Output gear and shaft of a splash-proof servo: 0.67 N m at stall, with a rod pulling 89 N across the shaft at z=19.9 mm. z=0 is the shaft's foot.

- Bearings, bore 6: lower ring's top z=2.4, upper ring's underside z=11.3. A rubber ring seals at z=14.3.
- Driving pinion: 12 teeth, module 0.4, 20°, shifted outward by 0.35 module, 9.2 mm away, free from z=6.35 to 9.4. Ratio 34:12. A wheel turns above z=9.4 and another from z=2.6 to 4.2, both reaching to 3.5 mm from the axis; the end wall is 7.19 mm from the axis.
- Arm: standard 25-tooth spline, 5.96 over 5.38, from z=15.6 to 18, with an M2.6 screw.
- Sensor coupler in the foot: 4.2 mm round, one flat 1.5 mm from the axis, corners rounded by 1.1, 2.4 deep.
- Stop pin for a 1.6 hole, 4.9 mm off the axis, in line with that flat.

20,000 a year.

I make gear and shaft in one piece, so no joint between them has to carry 0.67 N m. Stainless steel 420 resists the splashes at the exposed end, and its teeth can be induction-hardened while thread and spline stay tough. It is turned, milled, hobbed and broached.

The journals are 5.99 mm. Between them a 6.6 mm collar locates both inner rings with 0.05 mm of end play. The 34 teeth are 2.8 mm wide and shifted inward by 0.35, so they reach 7.06 mm and clear the wall.

Below the spline a neck of 4.6 x 0.8 mm gives the broach its run-out. It is the weakest section: round the 2.6 mm thread it sees about 39 MPa in torsion and 53 MPa in bending at stall.

A 2.9 mm hollow above the coupler's socket saves weight. It stops about 0.8 mm short of the screw's drilling, so the shaft stays closed to water.

The part in build123d (millimetres):

```python
"""Output gear. Gear and shaft in one; its origin lies on the shaft's foot.
The constants give heights from the servo's underside; z() turns them into heights from the foot."""

import math
from collections import namedtuple
from build123d import *

CEILING_Z = 22.4
DECK_Z = 13.5
Gear = namedtuple("Gear", "module teeth shift angle", defaults=[20])
OUTPUT_WHEEL = Gear(0.4, 34, -0.35)
BACKLASH = 0.015
SPLINE_TEETH, SPLINE_D, SPLINE_ROOT_D, SPLINE_LAND = 25, 5.96, 5.38, 0.06  # standard 25T servo spline, a V serration with tooth and gap alike


def pitch_r(gear):
    return gear.module * gear.teeth / 2


def tip_r(gear):
    return pitch_r(gear) + gear.module * (1 + gear.shift)


def root_r(gear):
    return pitch_r(gear) - gear.module * (1.25 - gear.shift)


GEAR_GAP, THRUST_GAP, BUSH_FLANGE_T = 0.25, 0.05, 0.15
OUTPUT_FACE = 2.8
THIRD_FACE = 1.7
GEARS_TOP = CEILING_Z - BUSH_FLANGE_T - THRUST_GAP
THIRD_Z = GEARS_TOP - THIRD_FACE
OUTPUT_Z = THIRD_Z - GEAR_GAP - OUTPUT_FACE
BORE_LEAD_IN = 0.15
BUSH_LEAD_IN = 0.2
UPPER_BEARING_Z = CEILING_Z
JOURNAL_D, COLLAR_D, END_PLAY = 5.99, 6.6, 0.05
SHAFT_FOOT, SHAFT_TOP, HOLLOW_D, HOLLOW_Z = 11.1, 29.1, 2.9, 20.5  # drilled hollow above the coupler, to save weight
NECK_D, NECK_Z, NECK_W = 4.6, 25.85, 0.8  # the rotary broach runs out in the neck, which holds one and a half times its chips
SPLINE_Z, SPLINE_LEAD_IN = NECK_Z + NECK_W, 0.35
SOCKET_D, SOCKET_FLAT, SOCKET_R, SOCKET_H = 4.2, 1.5, 1.1, 2.4
STOP_R = 4.9
STOP_HOLE = 1.6
HORN_SCREW_D = 2.6
TAP_DEPTH, TAP_DRILL, TAP_DRILL_DEPTH, DRILL_POINT = 5.9, 2.15, 6.9, 140
UP = (Align.CENTER, Align.CENTER, Align.MIN)
DOWN = (Align.CENTER, Align.CENTER, Align.MAX)


def level(z, x=0):
    return Plane(origin=(x, 0, z))


def polar(r, degrees):
    return r * math.cos(math.radians(degrees)), r * math.sin(math.radians(degrees))


def half_tooth(gear, r, thinner=BACKLASH):
    """Half of the angle that an involute tooth spans at radius r."""
    alpha = math.radians(gear.angle)
    there = math.acos(min(1, pitch_r(gear) * math.cos(alpha) / r))
    at_pitch = (math.pi / 2 + 2 * gear.shift * math.tan(alpha) - thinner / gear.module) / gear.teeth
    return math.degrees(at_pitch + math.tan(alpha) - alpha - math.tan(there) + there)


def toothed(gear, z=0, tip=None, root=None, thinner=BACKLASH, flat_lands=False):
    """A gear's outline at height z, with one tooth on +x. Its tips and roots are round unless flat_lands is set."""
    tip, root, step = tip or tip_r(gear), root or root_r(gear), 360 / gear.teeth
    foot = max(root, pitch_r(gear) * math.cos(math.radians(gear.angle)))
    flank = [(r, half_tooth(gear, r, thinner)) for r in (foot, (2 * foot + tip) / 3, tip)]
    with BuildLine() as tooth:
        for side in (-1, 1):
            ThreePointArc(*[polar(r, side * a) for r, a in flank])
            if foot > root:
                Line(polar(root, side * flank[0][1]), polar(foot, side * flank[0][1]))
        for r, start, end in ((tip, -flank[2][1], flank[2][1]), (root, flank[0][1], step - flank[0][1])):
            if flat_lands:
                Line(polar(r, start), polar(r, end))
            else:
                CenterArc((0, 0), r, start, end - start)
    with BuildSketch(level(z)) as outline:
        make_face([e.rotate(Axis.Z, k * step) for k in range(gear.teeth) for e in tooth.edges()])
    return outline.sketch


def serration(inner=SPLINE_ROOT_D / 2, thinner=0):
    """Corners of the output spline, counter-clockwise from the tooth on +x. Its gaps end at radius inner."""
    tip, root, step = SPLINE_D / 2, SPLINE_ROOT_D / 2, 360 / SPLINE_TEETH
    at_tip, at_root = math.degrees(SPLINE_LAND / 2 / tip), step / 2 - math.degrees(SPLINE_LAND / 2 / root)
    flank = [(r, at_tip + (at_root - at_tip) * (tip - r) / (tip - root) - math.degrees(thinner / 2 / r)) for r in (inner, tip)]
    return [polar(r, k * step + side * a) for k in range(SPLINE_TEETH) for side in (-1, 1) for r, a in flank[::-side]]


def flatted(d, flat, z=0, corner=0):
    """A circle with one flat, which faces +x at that distance from its centre."""
    with BuildSketch(level(z)) as outline:
        Circle(d / 2)
        with Locations((flat, 0)):
            Rectangle(d, d, align=(Align.MIN, Align.CENTER), mode=Mode.SUBTRACT)
        if corner:
            fillet([v for v in outline.vertices() if abs(v.X - flat) < 1e-4], corner)
    return outline.sketch


def socket_outline(grow=0, z=0):
    return flatted(SOCKET_D + 2 * grow, SOCKET_FLAT + grow, z, SOCKET_R + grow)


def drilled(d, mouth, end):
    """The room of a blind hole on the axis, with the drill's point beyond its end."""
    point = math.copysign(d / 2 / math.tan(math.radians(DRILL_POINT / 2)), end - mouth)
    with BuildPart() as room:
        with BuildSketch(Plane.XZ):
            Polygon((0, mouth), (d / 2, mouth), (d / 2, end), (0, end + point), align=None)
        revolve(axis=Axis.Z)
    return room.part


z = lambda height: height - SHAFT_FOOT
with BuildPart() as spline:
    with BuildSketch(level(z(SPLINE_Z))):
        Polygon(*serration(), align=None)
    extrude(amount=SHAFT_TOP - SPLINE_Z)
    with Locations((0, 0, z(SHAFT_TOP))):  # lead-in for the horn and the broach
        Cone(SPLINE_D / 2 - SPLINE_LEAD_IN + 3, SPLINE_D / 2 - SPLINE_LEAD_IN, 3, align=DOWN, mode=Mode.INTERSECT)
with BuildPart() as gear:
    Cylinder(JOURNAL_D / 2, z(NECK_Z), align=UP)
    chamfer(gear.edges().filter_by(GeomType.CIRCLE), BUSH_LEAD_IN)
    with Locations((0, 0, z(DECK_Z))):
        Cylinder(COLLAR_D / 2, UPPER_BEARING_Z - END_PLAY - DECK_Z, align=UP)
    extrude(toothed(OUTPUT_WHEEL, z(OUTPUT_Z)), amount=OUTPUT_FACE)
    Cylinder(NECK_D / 2, z(SPLINE_Z), align=UP)
    add(spline.part)
    extrude(socket_outline(), amount=SOCKET_H, mode=Mode.SUBTRACT)
    loft([socket_outline(BORE_LEAD_IN), socket_outline(0, BORE_LEAD_IN)], mode=Mode.SUBTRACT)
    add([drilled(HOLLOW_D, 0, z(HOLLOW_Z)), drilled(TAP_DRILL, z(SHAFT_TOP), z(SHAFT_TOP) - TAP_DRILL_DEPTH)], mode=Mode.SUBTRACT)
    with Locations((STOP_R, 0, z(OUTPUT_Z))):
        Cylinder(STOP_HOLE / 2, OUTPUT_FACE, align=UP, mode=Mode.SUBTRACT)
    with Locations((0, 0, z(SHAFT_TOP))):
        Cylinder(HORN_SCREW_D / 2, TAP_DEPTH, align=DOWN, mode=Mode.SUBTRACT)

result = gear.part
```
